Six lift motors on a spraying drone each need a shaft that holds the spinning bell to its bearings and centres the propeller. Heights are from the underside of the lower bearing. Two bearings, 10 mm in bore and 6 mm wide, sit at 0 to 6 and 19.5 to 25.5 mm, with loose spacers between and above them. The bell's 10.00 mm bore runs from 29 to 34 mm. On its top lies the propeller's seat, 6 mm thick, with a 14 mm hole to be centred. An M4 screw with a 2.5 mm washer closes the stack from below, and must clamp inner rings, spacers and bell at any tolerance. The propeller lifts with up to 117 N and turns at up to 8,000 rpm; its torque goes straight from bell to seat. The air carries pesticide. 2,400 a year.

With the torque bypassing it, the shaft carries thrust and keeps things true. Thrust pushes the bell up against a head, and the M4 screw holds the shaft down: 117 N over 8.8 mm² is 13 MPa. Stainless 303 turns cleanly and resists the spray.

The journal is 10.000 to 10.010 mm, finished to Ra 0.8, for a light press in both inner rings. Above it the seat for the bell grows to 10.04 mm, 0.04 mm over the bell's bore, which makes a firm press.

The head is 13.94 mm across and 2 mm high. Its underside stops the bell and its rim centres the propeller's seat.

The lower end stops 1 mm inside the lower bearing. The washer therefore always meets the inner ring before the shaft, and the whole stack is clamped. The M4 thread is 10 mm deep. Journals, press seat and thread pilot are cut in one chucking; the total length is 35 mm.

CAD program (FreeCAD, mm):

```python
"""Motor shaft, head up. Its z = 0 lies 2 mm above the underside of the lower bearing."""

import FreeCAD as App
import Part
from FreeCAD import Vector

PITCH = {3: 0.5, 4: 0.7, 5: 0.8, 6: 1}
BREAK = 0.5  # lead-in chamfers and broken edges
POD_WALL = 2
STATOR_H = 15
STATOR_Z = 8.5
STATOR_TOP = STATOR_Z + STATOR_H
SHAFT_D = 10
BEARING_W = 6
JOURNAL_D = 10.005
BEARING_Z = (-POD_WALL, STATOR_TOP - BEARING_W)
BELL_Z = 27
BELL_TOP = 32
HEAD_D = 14
HEAD_H = 2
SHAFT_PRESS = 10.04
SHAFT_TAP = 10
SHAFT_RECESS = 1  # the shaft ends inside the lower bearing, so that the retainer clamps inner rings, spacers and bell against the shaft's head
SHAFT_END = BEARING_Z[0] + SHAFT_RECESS


def half_section(points):
    """The section of a round piece: (radius, height) about z."""
    corners = [Vector(r, 0, z) for r, z in points]
    return Part.Face(Part.makePolygon(corners + corners[:1]))


def tapped(d, start, way, depth, pitch=None):
    """A blind thread, with the drill's hole three pitches deeper and its point."""
    pitch = pitch or PITCH[d]
    r, end = (d - pitch) / 2, depth + 3 * pitch
    section = half_section([(0, 0), (d / 2, 0), (d / 2, depth), (r, depth), (r, end), (0, end + 0.6 * r)])
    hole = section.revolve(Vector(0, 0, 0), Vector(0, 0, 1), 360)
    hole.Placement = App.Placement(Vector(*start), App.Rotation(Vector(0, 0, 1), Vector(*way)))
    return hole


HEAD_R = HEAD_D / 2 - 0.03
SHAFT_OUTSIDE = [(SHAFT_D / 2 - BREAK, SHAFT_END), (JOURNAL_D / 2, SHAFT_END + BREAK), (JOURNAL_D / 2, BELL_Z - 0.3), (SHAFT_PRESS / 2, BELL_Z),
                 (SHAFT_PRESS / 2, BELL_TOP), (HEAD_R, BELL_TOP), (HEAD_R, BELL_TOP + HEAD_H - BREAK), (HEAD_R - BREAK, BELL_TOP + HEAD_H)]

section = half_section([(0, SHAFT_END), *SHAFT_OUTSIDE, (0, BELL_TOP + HEAD_H)])
shaft = section.revolve(Vector(0, 0, 0), Vector(0, 0, 1), 360)
shaft = shaft.cut(tapped(4, (0, 0, SHAFT_END), (0, 0, 1), SHAFT_TAP))

result = shaft
Part.show(result)
```
